A drone's battery box holds six 255 g packs upright, and needs a cover that insulates their live posts and keeps the packs in when the box is turned over or knocked at 5 g. The box is 77.6 x 96.6 mm outside, with its packs centred at x -25, 0 and 25 and y ±23.5 mm. Their tops lie 17 mm below the rim; each has two 6 mm posts, 8 mm high and 26 mm apart along y. Four ledges with pilot holes for 2.2 mm screws sit at x ±40.8, y ±23.5, 2.7 mm below the rim, in notches 5.8 mm wide. The box slides in under a plate 3.5 mm above its rim. Forty boxes are built a year.

Covering the posts takes only a thin sheet, but holding the packs takes a beam. I print both as one piece in PA12, which also insulates: a 0.8 mm plate over the whole box, crossed by a beam above each row of three packs.

From each beam, three struts of 2 x 5.4 mm reach down 14.3 mm and press on the packs between their posts. The beams are 5.4 mm wide, to lie in the notches, and 5.2 mm deep.

Three packs load a beam with 7.5 N per g. Over 81.6 mm between screws that bends it with 90 N mm, or 3.7 MPa; at 5 g it is 19 MPa, which PA12 stands. The ends drop to 3.5 mm depth, so that the screw heads also pass under the plate above.

The model, in CadQuery:

```python
"""Cassette lid, the battery box's cover. z points up, and z = 0 lies 76.5 mm below the box's rim."""

import cadquery as cq

WALL = 1
THIN = 0.8
BAY = 80
PACK = (25, 47, 138)  # hard-case 2S pack
CASSETTE_FLOOR = 1.5
CASSETTE_X, CASSETTE_Y = 1.5 * PACK[0] + 0.3 + WALL, PACK[1] + 0.3 + WALL
PACK_TOP = -BAY + CASSETTE_FLOOR + PACK[2]
PACKS = [(i * PACK[0], j * PACK[1] / 2) for j in (1, -1) for i in (-1, 0, 1)]
RIM_Z = 76.5
LID_X = CASSETTE_X + 2
LID_Y = PACK[1] / 2
BEAM_W = 5.4
BEAM_Z = (73.8, 79)
ON = (True, True, False)
TAPPING_CLEAR = 2.6
LID_SCREWS = [(i * LID_X, j * LID_Y) for i in (1, -1) for j in (1, -1)]


def make_cassette_lid():  # covers every post, and holds the packs down
    lid = (
        cq.Workplane("XY", origin=(0, 0, RIM_Z))
        .rect(2 * CASSETTE_X, 2 * CASSETTE_Y)
        .extrude(THIN)
        .edges("|Z")
        .fillet(1.5)
    )
    beams = cq.Workplane("XY", origin=(0, 0, BEAM_Z[0])).pushPoints([(0, -LID_Y), (0, LID_Y)])
    lid = lid.union(beams.box(2 * LID_X - BEAM_W, BEAM_W, BEAM_Z[1] - BEAM_Z[0], centered=ON))
    lid = lid.union(beams.box(2 * LID_X + BEAM_W, BEAM_W, RIM_Z + THIN - BEAM_Z[0], centered=ON))
    lid = lid.pushPoints(LID_SCREWS).circle(TAPPING_CLEAR / 2).cutThruAll()
    return lid.union(
        cq.Workplane("XY", origin=(0, 0, PACK_TOP))
        .pushPoints(PACKS)
        .box(2, BEAM_W, RIM_Z - PACK_TOP, centered=ON)
    )


result = make_cassette_lid()
```
